The deck is the top plate of a welded machine bed that carries a 475 kg moving table. Datum: centre of its top face, x across, y along. It fits between side plates 1300 apart and end plates 3420 apart, over ribs and under rail bars. Screwed on top, at (x, y):
- table end stops, M10: (±198 and ±242, ±1652); each takes 1.8 kN, 81 above the deck
- square's end stop, M8: (−230 and −182, 1342 and 1368); takes 3.6 kN, 26 above the deck
- its sensor, M3: (−221 and −191, 1250), lead down at (−206, 1250)
- cable trays, M5: x ±569, y −1700, −1250, −800, −700, −250, 200, 300, 750, 1200; chain ends (±613.5, −260 and −240)
- junction boxes, M5: (±540 and ±640, 1300 and 1700); earths, M6: (568, 612 and −568, 1700); board, M3: (−640 and −540, 1565 and 1615)
- 50 mm cable ways: (±560, 1400)

Dry room; ten yearly.

The deck ties the whole bed together and takes every fitting on it, so it is one plain plate of weldable S235, sawn to 1300 x 3420 mm to fill the frame.

It is 40 mm thick. The square's end stop pushes hardest, but low down and on four screws. The table's end stops are pushed higher up and tip over a heel 58 mm behind their two screws, so they pull hardest on them: 1.8 x 81 / 58 / 2 = 1.3 kN each. Their M10 threads are 22 mm deep, over two diameters. The drill for them goes 26.5 mm deep and still leaves 13.5 mm below, so these threads stay blind. The plate weighs 1.3 x 3.42 x 0.04 x 7850 = 1400 kg, which is welcome in a bed that must stay put while 475 kg is braked on it.

All 54 holes are drilled after welding, because weld shrinkage over 3.4 m would move them. Only three go right through: two 50 mm cable ways and a 12 mm hole for the sensor's lead. The rail bars carry the ground surfaces, so the deck's own top needs no machining.

CAD program (CadQuery, mm):

```python
"""Bed deck."""

import cadquery as cq

SIDES = (1, -1)  # right, then left
M = {3: (0.5, 2.5), 5: (0.8, 4.2), 6: (1, 5), 8: (1.25, 6.8), 10: (1.5, 8.5)}  # ISO 261: pitch, core
Z_GUIDE_HIGH = 28
BED_L = 3500
BED_W, BED_WALL, DECK_T = 1380, 40, 40
DECK_W, DECK_L = BED_W - 2 * BED_WALL, BED_L - 2 * BED_WALL
WAY_D = 50
WAY_X = 560
WAY_Y = 1400
Y_TRAVEL = 2000
Y_END = Y_TRAVEL / 2 + 20
TABLE_L = 1240
STRIKER_X = 220
STRIKER_H = 5
FRAME_PAD_H = 18.5
ABSORBER_PROUD, ABSORBER_STROKE, ABSORBER_BUTTON_H = 2, 25, 8
ABSORBER_TIP = ABSORBER_PROUD + ABSORBER_STROKE + ABSORBER_BUTTON_H
Y_STOP_SCREW, Y_STOP_SCREWS, Y_STOP_SCREW_YS = 10, 44, [-28]
Y_STOP_Y = Y_END + TABLE_L / 2 + STRIKER_H + ABSORBER_TIP
DUCT_W = 200
COVER_YS = (-1250, -250, 750)
DUCT_X = (BED_W - DUCT_W) / 2
TRAY_W = 158
TRAY_SCREW_PITCH = 450
TRAY_X = (TRAY_W - DUCT_W) / 2
POWER_D = 7
Y_CHAIN_R = 9 * POWER_D
Y_CHAIN_END, Y_CHAIN_EAR, Y_CHAIN_SCREWS = (23, 40, 46), (14, 40, 10), 20
BOX_L = 500
BOX_Y = (BED_L - BOX_L) / 2
BOX_SOCKET_PITCH = 44
BOX_SCREWS = (100, 400)
EARTH_Y = 200
SENSOR_SCREWS = 30
SENSOR_HOLE = 12
BOARD_SCREWS = (100, 50)
BASE_BOARD_AT = (0, 90)
BRIDGE_Y = 1080
SADDLE_FRONT = -325
X_STOP_SCREW, X_STOP_SCREWS, X_STOP_SCREW_YS = 8, 48, [12, 38]
SLIDE_T = 40
SLIDE_FACE = -Z_GUIDE_HIGH - SLIDE_T
SQUARE_T = 100
SQUARE_Y = 20
FRAME_W = 400
RIVET_NUT_HEAD_T = 1.5
FRAME_PLATE_T = 12
FRAME_BACK = SQUARE_T / 2 + FRAME_PAD_H + RIVET_NUT_HEAD_T
NOSE_REACH = 620
NOSE_X, NOSE_Y = (FRAME_W + FRAME_PLATE_T) / 2, SQUARE_Y + FRAME_BACK + NOSE_REACH
SQUARE_GAP, SQUARE_BRAKING = 7, 45  # left to the slide at the very end; from the sensor to the absorber
SQUARE_END = BRIDGE_Y + SADDLE_FRONT + SLIDE_FACE - SQUARE_GAP - ABSORBER_STROKE - SQUARE_T / 2 - SQUARE_Y


def row(pitch, count, middle=0):
    return [middle + pitch * (k - (count - 1) / 2) for k in range(count)]


def pair(span, middle=0):
    return row(span, 2, middle)


def grid(xs, ys):
    return [(x, y) for x in xs for y in ys]


def tapped(size, depth):
    """Core, thread, thread depth and drill depth of a blind tapped hole."""
    pitch, core = M[size]
    return core, size, depth, depth + 3 * pitch


SQUARE_STOP = (-NOSE_X, SQUARE_END + NOSE_Y + ABSORBER_TIP)
SQUARE_SENSOR = (-NOSE_X, SQUARE_END + NOSE_Y - SQUARE_BRAKING)
EAR_X = (Y_CHAIN_END[0] + Y_CHAIN_EAR[0]) / 2
CHAIN_X = DUCT_X + TRAY_X + Y_CHAIN_R - EAR_X

Y_STOP_HOLES = [
    (x, s * (Y_STOP_Y + y))
    for s in SIDES
    for middle in pair(2 * STRIKER_X)
    for x in pair(Y_STOP_SCREWS, middle)
    for y in Y_STOP_SCREW_YS
]
SQUARE_STOP_HOLES = grid(pair(X_STOP_SCREWS, SQUARE_STOP[0]), [SQUARE_STOP[1] + y for y in X_STOP_SCREW_YS])
EARTH_HOLES = [
    (DUCT_X - BOX_SOCKET_PITCH / 2, BOX_Y + EARTH_Y),
    (DUCT_X + BOX_SOCKET_PITCH / 2, BOX_Y + EARTH_Y),
    (-DUCT_X + BOX_SOCKET_PITCH / 2, BOX_Y + EARTH_Y),
]
GLIDE_HOLES = [
    (x, y)
    for x in pair(2 * (DUCT_X + TRAY_X))
    for middle in COVER_YS
    for y in row(TRAY_SCREW_PITCH, 3, middle)
]
CHAIN_HOLES = grid(pair(2 * CHAIN_X), pair(Y_CHAIN_SCREWS, COVER_YS[1]))
BOX_HOLES = [
    spot
    for s in SIDES
    for spot in grid(pair(BOX_SCREWS[0], s * DUCT_X), pair(BOX_SCREWS[1], BOX_Y))
]
BOARD_HOLES = grid(
    pair(BOARD_SCREWS[0], -DUCT_X + BASE_BOARD_AT[0]),
    pair(BOARD_SCREWS[1], BOX_Y + BASE_BOARD_AT[1]),
)
SENSOR_HOLES = grid(pair(SENSOR_SCREWS, SQUARE_SENSOR[0]), [SQUARE_SENSOR[1]])

result = (
    cq.Workplane("XY")
    .rect(DECK_W, DECK_L)
    .extrude(-DECK_T)
    .pushPoints(Y_STOP_HOLES)
    .cboreHole(*tapped(Y_STOP_SCREW, 22))
    .pushPoints(EARTH_HOLES)
    .cboreHole(*tapped(6, 12))
    .pushPoints(SQUARE_STOP_HOLES)
    .cboreHole(*tapped(X_STOP_SCREW, 16))
    .pushPoints(GLIDE_HOLES + CHAIN_HOLES + BOX_HOLES)
    .cboreHole(*tapped(5, 12))
    .pushPoints(BOARD_HOLES + SENSOR_HOLES)
    .cboreHole(*tapped(3, 7))
    .pushPoints([SQUARE_SENSOR])
    .hole(SENSOR_HOLE)
    .pushPoints(grid(pair(2 * WAY_X), [WAY_Y]))
    .hole(WAY_D)
)
```
